An indoor transport robot carries a touchscreen on a mast, and this part joins the mast to the frame. Measure from the centre of its top face. The mast ends in a flat foot, 168 × 74 mm, with four M8 screws on 136 × 48 mm and two 8 mm dowels 136 mm apart on the cross line. Leads leave the foot through an oval rubber grommet that hangs 2 mm below it and measures 76 × 38 mm.

Below stand two upright 30 mm square steel tubes, centred 95 mm to each side. On top, centred 110 mm to each side, sit two 40 mm square steel caps, each threaded M8 right through for screws from above. The worst load is a 300 N push on the screen, 770 mm higher, at which the empty robot tips forward. The mast must come off and return to the same heading. 200 a year.

The push makes 300 × 0.77 = 231 N m at the foot. If the foot presses on one edge, the two far screws lie 61 mm away and pull about 1.9 kN each. An 8 mm steel plate gives M8 a thread as deep as its diameter, so no nuts are needed underneath.

The plate is 272 × 74 mm, long enough to lie on both tubes and carry both caps. The screws sit 68 mm out, only 12 mm from the tubes' inner walls, so the plate hardly twists between them. The middle is free for an 84 × 46 mm slot, which clears the grommet by 4 mm all round and still leaves 14 mm of plate on either side.

Two 12 mm holes under the caps vent the tubes and give the tap 8 mm of room before it meets the tubes' outer walls. A tap with a lead of up to five threads, 6.3 mm, finishes the caps' threads within that; a longer one strikes the wall. The outline is laser-cut. Threads and dowel holes are finished after welding, because weld heat would pull them out of place.

CAD program (CadQuery, mm):

```python
"""Mast seat. The mast's foot stands on it between two post caps, on two dowels.

The origin is the centre of the underside; the top face, from which the brief measures, lies at z = 8.
"""

import cadquery as cq

PLATE_T = 8
SEAT_CAP_X = 110
SEAT_W = 272
SEAT_SLOT = (84, 46)
KEY_WAY_D = 12  # holes under the caps
FOOT_SIZE = (168, 74)
FOOT_SCREWS = (136, 48)
FOOT_DOWEL = 8

FOOT_DOWELS = [(-FOOT_SCREWS[0] / 2, 0), (FOOT_SCREWS[0] / 2, 0)]

result = (
    cq.Workplane("XY")
    .box(SEAT_W, FOOT_SIZE[1], PLATE_T, centered=(True, True, False))
    .edges("|Z")
    .fillet(8)
    .cut(cq.Workplane("XY").slot2D(*SEAT_SLOT).extrude(PLATE_T))
    .cut(cq.Workplane("XY").rarray(*FOOT_SCREWS, 2, 2).circle(8 / 2).extrude(PLATE_T))
    .cut(cq.Workplane("XY").pushPoints(FOOT_DOWELS).circle(FOOT_DOWEL / 2).extrude(PLATE_T))
    # room for the tap under the caps; they also vent the posts
    .cut(
        cq.Workplane("XY")
        .pushPoints([(-SEAT_CAP_X, 0), (SEAT_CAP_X, 0)])
        .circle(KEY_WAY_D / 2)
        .extrude(PLATE_T)
    )
)
```
